- The conductor of a four-pole induction rotor: it carries the induced current through the rotor core and turns it.
- Rotor core: steel laminations, 59.4 mm outside, 20 mm bore, 75 mm long, datum at its front face.
- The core has 18 closed slots from 19 to 28.8 mm radius, 1.8 mm wide inside and 5.2 mm outside with rounded corners, twisted 15° over the length. The cage must fill them.
- The rotor passes through a 60 mm stator bore at assembly. The shaft beside the core is up to 23 mm thick.
- Free length beyond each end of the core: 15 mm.
- Duty: 0.37 kW continuously at 1,380 rpm in a field that turns at 1,500.
- 5,000 a year.

Running at 1,380 in a 1,500 rpm field allows 8 % slip, and slip rises with the cage's resistance. Pure aluminium, grade 1350 at 61 % of copper's conductivity, keeps it there. A common casting alloy conducts less than half as well and would more than double it.

The slots are closed and twisted, so bars can't be pushed in. The metal is die-cast through the core, and bars and end rings become one piece without joints.

With 18 bars and four poles, a ring carries 1 / (2 sin 20°) = 1.46 times a bar's current. Each ring is 6 mm thick, from 36 to 58.5 mm diameter: about 64 mm² against 32 in a bar, so the rings run cooler than the bars. They cover the slot ends completely and stay 0.45 mm inside the core's outside. Their sides lean in by 0.5 mm so that the die releases them. The rotor is balanced after casting.

CAD program (CadQuery, mm):

```python
"""Cage."""

import cadquery as cq

STACK_L = 75
BARS, SKEW, BAR = 18, 15, [(19, 0.9, 0.7), (28.8, 2.6, 1.8)]
RING_ID = 36
RING_OD = 58.5
RING_T = 6

(u0, v0, r0), (u1, v1, r1) = BAR
bar_profile = (
    cq.Sketch()
    .polygon([(u0, -v0), (u1, -v1), (u1, v1), (u0, v0), (u0, -v0)])
    .vertices("<X")
    .fillet(r0)
    .reset()
    .vertices(">X")
    .fillet(r1)
    .reset()
)
bar = cq.Workplane("XY").placeSketch(bar_profile).twistExtrude(STACK_L, SKEW)

ring_profile = (
    cq.Sketch()
    .polygon(
        [
            (RING_ID / 2, 0),
            (RING_ID / 2 + 0.5, -RING_T),
            (RING_OD / 2 - 0.5, -RING_T),
            (RING_OD / 2, 0),
            (RING_ID / 2, 0),
        ]
    )
    .vertices("<Y")
    .fillet(1)
    .reset()
)
ring = cq.Workplane("XZ").placeSketch(ring_profile).revolve(360, (0, 0, 0), (0, 1, 0))

cage = ring.union(ring.mirror("XY", (0, 0, STACK_L / 2)))
for i in range(BARS):
    cage = cage.union(bar.rotate((0, 0, 0), (0, 0, 1), i * 360 / BARS))

result = cage
```
